- Two of these walls join the side cheeks of a swivelling drive unit and carry the pin on which it rocks. 300 a year.
- Datum: the rocking pin's axis, which runs square through the wall.
- Cheeks: 6.35 thick, inner faces at 60 each side; they may be slotted.
- Flanged bush in the wall: outside 22, length 16 with its 3 mm flange (28 diameter) on the inner face. A circlip runs against its other end.
- Between the walls lie bearing housings of 58 diameter, 47 below the axis; the walls' inner faces are 64 apart.
- A motor-tensioning M6 screw passes through, 40 aside and 64 below.
- Cables leave the swivel from 29 above the axis upwards.
- Load on the bush: about 1.1 kN up or down.

A flat plate does everything here, so it is laser cut from 9.53 mm S235. The thickness gives the M6 tension screw 1.6 diameters of thread. It also lets the bush stand 3.5 mm proud at the back, so the circlip rubs on bronze and not on the wall.

The bush's load is mild: 1100 / (16 × 16) = 4.3 MPa. Alignment between the two walls matters more, since welding pulls them about. The hole is therefore cut small and both are reamed in line after welding.

Around the hole an eye of 42 mm diameter leaves 10 mm of steel. It rises 21 mm above the axis, 8 mm short of the cables. The plate fills the 120 mm between the cheeks and reaches 77 mm down, past the tension screw. A 16 mm high tab at each side enters the cheek and fixes the height.

The model, in CadQuery:

```python
"""Cross wall. z counts from the floor and y from the swivel's axis: the rocking pin's axis lies at x = 0, z = 122, and the wall's inner face at y = 32.
The bush's hole is drawn at its reamed size; the laser cuts it smaller."""

import cadquery as cq

CHEEK = 6.35
WALL = 9.53
CHEEK_X = 60
TENSIONER_AT = (-40, 58)
WALL_Y, WALL_LOW, WALL_SHOULDER, WALL_TAB = 32, 45, 126, (106, 122)
ROCKER_Z = 122
ROCKER_BUSH = (16, 22, 16, 28, 3)

wall = (
    cq.Workplane("XZ", origin=(0, WALL_Y, 0))
    .moveTo(0, (WALL_LOW + WALL_SHOULDER) / 2)
    .rect(2 * CHEEK_X, WALL_SHOULDER - WALL_LOW)
    .extrude(-WALL)
    .moveTo(0, sum(WALL_TAB) / 2)
    .rect(2 * (CHEEK_X + CHEEK) - 2, WALL_TAB[1] - WALL_TAB[0])
    .extrude(-WALL)
    .moveTo(0, ROCKER_Z)
    .circle(ROCKER_BUSH[1] - 1)
    .extrude(-WALL)
    .moveTo(0, ROCKER_Z)
    .circle(ROCKER_BUSH[1] / 2)
    .moveTo(*TENSIONER_AT)
    .circle(3)  # M6
    .cutBlind(-WALL)
)

result = wall
```
